The cup carries a mower's blade motor and hangs on two parallel arms, which raise and lower it. x and y start at the spindle; z is height above ground at the middle setting.

- Motor: 50 mm across, 58 long, standing on its face at z 89.5, shaft down. 22 mm pilot, 2 high; four M4 on a 35 mm circle.
- Arms: 6 mm pins along y, at x 38, z 164 and 196. The arm ends are 45.4 mm wide; the pins hold 52.7 mm.
- Below, at z 76.5: a rubber bellows' foot and the blade shield, with four holes for 2.9 mm screws at 24.5 mm radius, at 45°. The bellows leaves 66 mm of free diameter round the cup.

Wet grass below must not reach the motor. If the deck jams, 145 N acts vertically at x -97. 20,000 a year.

The cup is both the motor's housing and part of the seal, so it is one moulding in glass-filled nylon, and the motor closes the hole in its floor. It is 62 mm across at the top and tapers 1° to about 59 at the foot, inside the bellows. The wall is 3 mm, and the motor has over 1.5 mm round it at the floor.

The 3 mm floor has a groove for a 42 x 1.5 O-ring outside the motor's pilot and screws, so water at the screws stays below. A 10 mm deep space under the floor takes the screw heads and four bosses for the shield.

Two 3 mm cheeks, 46 mm apart, hold the pins. The jam gives 145 × 135 = 19.6 N m about them. By themselves they would be weakest at the foot, since they stand on the cup's rim only from x 17 to 31 and overhang it under the pins. With only the web to help, the foot would have a section modulus of about 260 mm³. The moment about its middle would be 145 × 124 = 18.0 N m, and the stress about 70 MPa. That is too much: moist glass-filled nylon breaks at roughly 100 MPa, and at less when the motor warms it, and the foot would have a sharp corner. So the cup's 3 mm wall rises from z 160 to 176 on both sides, from x 8 to the web, tapering to 2.5 mm. The cheeks' near edges stand upright in it to the same height, so that they join it over their full thickness, and its ends run into the rim with a 3 mm radius. The foot has about 830 mm³ and its middle at x 24, so 145 × 121 = 17.5 N m gives about 21 MPa. Just above the wall, the upper arm's 19.6 N m / 32 mm = 612 N bends the cheeks to about 24 MPa. That leaves a factor of four for heat and for the corners that stay sharp. A 2.4 mm cross web keeps the cheeks upright. The pin holes are drilled and reamed together after moulding, since their alignment keeps the blades level.

CAD program (build123d, mm):

```python
"""Cup."""

import math
from build123d import *

WALL = 3
FORK_T = 3
FORK_IN = 23
PIN_D = 6
SHIELD_SCREW_R = 24.5
CUP_D = 62
CUP_Z = 76.5
CUP_FLOOR = 86.5
CUP_TOP = 157
CUP_RISE = 176
BLADE_MOTOR_PCD = 35
MOTOR_ORING = (42, 1.5)
ARM_Z = (164, 196)
CUP_PIN = 38
SMALL = 2.9


def rect(w, h, r=0, x=0, y=0):
    return [(x + i * w / 2, y + j * h / 2, r) for i, j in ((1, -1), (1, 1), (-1, 1), (-1, -1))]


def circle(r, count, start=0, x=0, y=0):
    return [polar(r, start + k * 360 / count, x, y) for k in range(count)]


def polar(r, angle, x=0, y=0):
    return x + r * math.cos(math.radians(angle)), y + r * math.sin(math.radians(angle))


def outline(corners, grow=0):
    """A closed wire of lines and corner arcs, grown outward."""
    points = [Vector(*c[:2]) for c in corners]
    sense = math.copysign(1, sum(a.cross(b).Z for a, b in zip(points, points[1:] + points[:1])))
    turns = []
    for k, corner in enumerate(corners):
        a, b = (points[k] - points[k - 1]).normalized(), (points[(k + 1) % len(points)] - points[k]).normalized()
        tip = points[k] + (a + b).cross(Vector(0, 0, sense)) * (grow / (1 + a.dot(b)))
        r = max(corner[2] + grow * sense * math.copysign(1, a.cross(b).Z), 0.3) if corner[2:] and corner[2] else 0
        half = math.acos(max(-1, min(1, a.dot(b)))) / 2
        turns.append([tip - a * r * math.tan(half), tip + (b - a).normalized() * r * (1 / math.cos(half) - 1), tip + b * r * math.tan(half)] if r else [tip])
    edges = []
    for turn, following in zip(turns, turns[1:] + turns[:1]):
        edges += [Edge.make_three_point_arc(*turn)] if len(turn) > 1 else []
        edges.append(Edge.make_line(turn[-1], following[0]))
    return Wire(edges)


def tan(angle):
    return math.tan(math.radians(angle))


def prism(corners, z0, z1, draft=1, grow=0, on=Plane.XY):
    """An outline at z0, drawn to z1 and leaning in by its draft."""
    if not draft:
        return Solid.extrude(Face(on.offset(z0) * outline(corners, grow)), on.z_dir * (z1 - z0))
    straight = prism(corners, z0, z1, 0, grow, on)
    sides = [face for face in straight.faces() if abs(face.normal_at().dot(on.z_dir)) < 0.5]
    return straight.draft(sides, on.offset(z0), draft * math.copysign(1, z1 - z0))


def peg(x, y, z0, z1, d, draft=1, on=Plane.XY):
    """A round boss or hole, d across at z0, leaning in toward z1."""
    base = Plane(on.from_local_coords((x, y, z0)), x_dir=on.x_dir, z_dir=on.z_dir * math.copysign(1, z1 - z0))
    return Solid.make_cone(d / 2, d / 2 - abs(z1 - z0) * tan(draft), abs(z1 - z0), base) if draft else Solid.make_cylinder(d / 2, abs(z1 - z0), base)


def along(corners, y0=-600, y1=200, grow=0, draft=0):
    """A front outline (x, z), drawn along y."""
    return prism(corners, -y0, -y1, draft, grow, Plane.XZ)


def rib(a, b, z0, z1, t=2, on=Plane.XY):
    """A rib from a to b, t thick at its root z0."""
    a, b = Vector(*a), Vector(*b)
    side = Vector(0, 0, 1).cross(b - a).normalized() * t / 2
    return prism([(p.X, p.Y) for p in (a - side, b - side, b + side, a + side)], z0, z1, 0.6, on=on)


def boss(x, y, root, top, screw, on=Plane.XY):
    return peg(x, y, top, root, 2.15 * screw, -0.7, on)


def pilot(x, y, mouth, end, screw, on=Plane.XY):
    return peg(x, y, mouth, end, 0.79 * screw, 0.6, on)


def turned(corners, angle=360):
    """An outline (r, z), turned about z."""
    return Solid.revolve(Face(Plane.XZ * outline(corners)), angle, Axis.Z)


def common(first, *others):
    for other in others:
        first = first.intersect(other).solids()[0]
    return first


SHIELD_SCREWS = circle(SHIELD_SCREW_R, 4, 45)
reamed = True

top, out = ARM_Z[1] + 7, FORK_IN + FORK_T
cheeks = [(CUP_PIN - 21.5, CUP_TOP), (CUP_PIN + 8, CUP_TOP), (CUP_PIN + 7, top, 6), (CUP_PIN - 10, top, 2), (CUP_PIN - 17, CUP_RISE, 2), (CUP_PIN - 21.5, CUP_RISE)]
rise = [(3, CUP_TOP), (CUP_PIN - 8.7, CUP_TOP), (CUP_PIN - 8.7, CUP_RISE + 1), (8, CUP_RISE + 1), (8, CUP_TOP + WALL - 0.1, 3), (3, CUP_TOP + WALL - 0.1)]
with BuildPart() as cup:
    add([peg(0, 0, CUP_TOP, CUP_Z, CUP_D), peg(0, 0, CUP_TOP, CUP_TOP + WALL, CUP_D), prism(rect(CUP_PIN - 7, 2 * out - 1, 0, (CUP_PIN - 7) / 2), CUP_TOP, CUP_TOP + WALL)])
    # Cheeks for the arms, and the web between them
    add([common(prism(rect(60, FORK_T, 0, CUP_PIN, side * (out - FORK_T / 2)), CUP_TOP, top + 1, 0.5, -0.03), along(cheeks)) for side in (1, -1)])
    add(rib((CUP_PIN - 8.7, -out + 1), (CUP_PIN - 8.7, out - 1), CUP_TOP + 1, top - 6, 2.4))
    # The cup's wall rises to join cheeks and web, so that their foot bears a jam
    add(common(turned([(CUP_D / 2 - WALL + 0.03, CUP_TOP + 1), (CUP_D / 2 - 0.05, CUP_TOP + 1), (CUP_D / 2 - 0.3, CUP_RISE), (CUP_D / 2 - WALL + 0.2, CUP_RISE)]), along(rise)))
    add([peg(0, 0, CUP_TOP + WALL, CUP_FLOOR + WALL, CUP_D - 2 * WALL), peg(0, 0, CUP_Z, CUP_FLOOR, CUP_D - 9)], mode=Mode.SUBTRACT)
    add([boss(x, y, CUP_FLOOR + 1, CUP_Z, SMALL) for x, y in SHIELD_SCREWS])
    add([pilot(x, y, CUP_Z, CUP_FLOOR, SMALL) for x, y in SHIELD_SCREWS] + [peg(CUP_PIN, z, -40, 40, PIN_D, 0, Plane.XZ) for z in ARM_Z if reamed], mode=Mode.SUBTRACT)
    add(turned(rect(2, 2.3, 0, sum(MOTOR_ORING) / 2 + 0.15, CUP_FLOOR + WALL)), mode=Mode.SUBTRACT)  # O-ring round the motor's pilot and screws
    add([peg(0, 0, CUP_FLOOR - 1, CUP_FLOOR + 4, 22.1, 0), *[peg(x, y, CUP_FLOOR - 1, CUP_FLOOR + 4, 4.5, 0) for x, y in circle(BLADE_MOTOR_PCD / 2, 4)]], mode=Mode.SUBTRACT)

result = cup.part
```
